Each end of a servo motor's rotor core needs a ring that holds core and magnets in place along the shaft. That makes 8,000 a year.

The zero plane is the core's end face. The shaft's seat is 40.05 mm across, within ±0.006 mm, and is plain carbon steel. The core is 62 mm across, and the magnets on it reach 69.6 mm. The stator's bore is 72 mm. At the front a shaft collar, 45 mm across, backs the ring 5 mm from the core; at the rear nothing does, so the ring must stay where it is pressed.

The outer face must offer a flat band from 49 to 65 mm across for balancing putty. The ring must not short-circuit the magnets' flux. Speed is up to 6,000 rpm, and the rotor may reach 150 °C.

Carbon steel would carry flux from pole to pole past the magnets' ends, so I choose stainless 303, which is practically non-magnetic and turns well. Hollow bar saves boring out the middle.

The ring is 5 mm thick, to suit the collar. At 68 mm across it covers most of each magnet's end and clears the stator bore by 2 mm all round. Its outer face is flat for the putty.

Stainless grows more than the shaft: 40 × 5.7×10⁻⁶ × 130 = 0.03 mm at 150 °C. The bore is therefore 39.97 H7, which gives at least 0.05 mm of interference cold and 0.02 mm hot, and the ring is warmed to go on. At the tightest fit the bore sees about 280 MPa of hoop tension on top of 140 MPa of contact pressure, so the inner part of the ring may yield. The hot grip is to be tested.

CAD program (OpenSCAD, mm):

```openscad
// Rotor end ring.

$fn = 192;

LEAD_IN = 0.5;
CORE_SEAT_D = 40;
CORE_GRIP = 0.05;
RING_GRIP = 0.08;  // the stainless end rings outgrow the shaft when hot; they are warmed to go on
RING_D = 68;
RING_T = 5;

CORE_SEAT_R = (CORE_SEAT_D + CORE_GRIP) / 2;
RING_BORE_R = CORE_SEAT_R - RING_GRIP / 2;

// The (radius, z) section of the ring.
module half_section() {
    polygon([
        [RING_D / 2 - LEAD_IN, RING_T],
        [RING_D / 2, RING_T - LEAD_IN],
        [RING_D / 2, 0],
        [RING_BORE_R, 0],
        [RING_BORE_R, RING_T - LEAD_IN],
        [RING_BORE_R + LEAD_IN, RING_T]
    ]);
}

rotate_extrude() half_section();
```
